A gear motor of 124 kg drives a machine through a chain that runs straight up. The plate under it is raised or lowered to set the chain.

Datum: middle of the plate, x along the motor's output shaft, y across it.

- Four upright M20 studs at x ±80, y ±140 mm. Nuts above and below hold the plate.
- Motor feet 27 mm thick, with bolts M16 x 45 from above at x ±82.5, y ±75 mm. A deck lies only 35 to 75 mm below the plate.
- At peak torque the chain's tight run pulls up with 15 kN, 154 mm out along x. It lies at y = -84 mm, or at +124 mm when the machine is reversed.
- Room: 110 mm toward the chain along x, and from -190 to +170 mm along y.
- Painted, indoors.
- 40 a year.

The chain pulls outside the studs, so the two on its side carry more than the whole pull: 15 kN x (0.5 + 154/160) = 21.9 kN. In reverse the pull is also far out along y, and with the motor as a rigid body the nearest stud takes 15/4 x (1 + 154/80 + 124/140) = 14.3 kN.

The motor's bolts sit 65 mm from the studs along y, so that half of the plate bends with 0.93 kN m. Across a bolt hole 87 mm of width remain. At 20 mm thick this gives 160 MPa. A 15 mm plate would reach about 285 MPa and yield.

One flat piece of S235, 206 x 330 mm, cut by laser, holds both patterns within the room. The stud holes are 22 mm for play. The motor's holes are tapped M16 because nuts would be hard to hold so close over the deck, and the bolts engage for 18 of the 20 mm. Corners are rounded to 10 mm.

The model, in build123d:

```python
"""Motor plate."""

from build123d import *

GEARBOX_FEET = (165, 150)
MOTOR_PLATE = (206, 330, 20)
MOTOR_STUDS = (160, 280)
MOTOR_STUD_D = 20
GEARBOX_BOLT = 16
CLEARANCE = {4: 4.5, 5: 5.5, 6: 6.6, 8: 9, 10: 11, 12: 13.5, 16: 17.5, 20: 22}
RIGHT = (1, 0, 0)
UP = (0, 0, 1)
DOWN = (0, 0, -1)
LOW = (Align.CENTER, Align.CENTER, Align.MIN)
CUT = Mode.SUBTRACT
SIDES = (1, -1)


def facing(at, way=UP, x=None):
    """A place whose z axis points along way."""
    return Plane(origin=at, z_dir=way, x_dir=x or (DOWN if way[0] else RIGHT)).location


def grid(dx, dy, x=0, y=0):
    return [(x + i * dx / 2, y + j * dy / 2) for i in SIDES for j in SIDES]


def slab(x, y, z, mode=Mode.ADD):
    """A block; each size is a pair of limits, or a width about zero."""
    spans = [sorted(v) if isinstance(v, tuple) else (-v / 2, v / 2) for v in (x, y, z)]
    with Locations(tuple(a for a, b in spans)):
        Box(*(b - a for a, b in spans), align=Align.MIN, mode=mode)


def boss(d, length, *points, way=UP, mode=Mode.ADD):
    with Locations(*[facing(p, way) for p in points or [(0, 0, 0)]]):
        Cylinder(d / 2, length, align=LOW, mode=mode)


def drill(d, depth, *points, way=UP):
    boss(d, depth, *points, way=way, mode=CUT)


with BuildPart() as plate:
    slab(*MOTOR_PLATE[:2], (0, MOTOR_PLATE[2]))
    fillet(plate.edges().filter_by(Axis.Z), 10)
    drill(CLEARANCE[MOTOR_STUD_D], MOTOR_PLATE[2], *[(x, y, 0) for x, y in grid(*MOTOR_STUDS)])
    drill(GEARBOX_BOLT, MOTOR_PLATE[2], *[(x, y, 0) for x, y in grid(*GEARBOX_FEET)])

result = plate.part
```
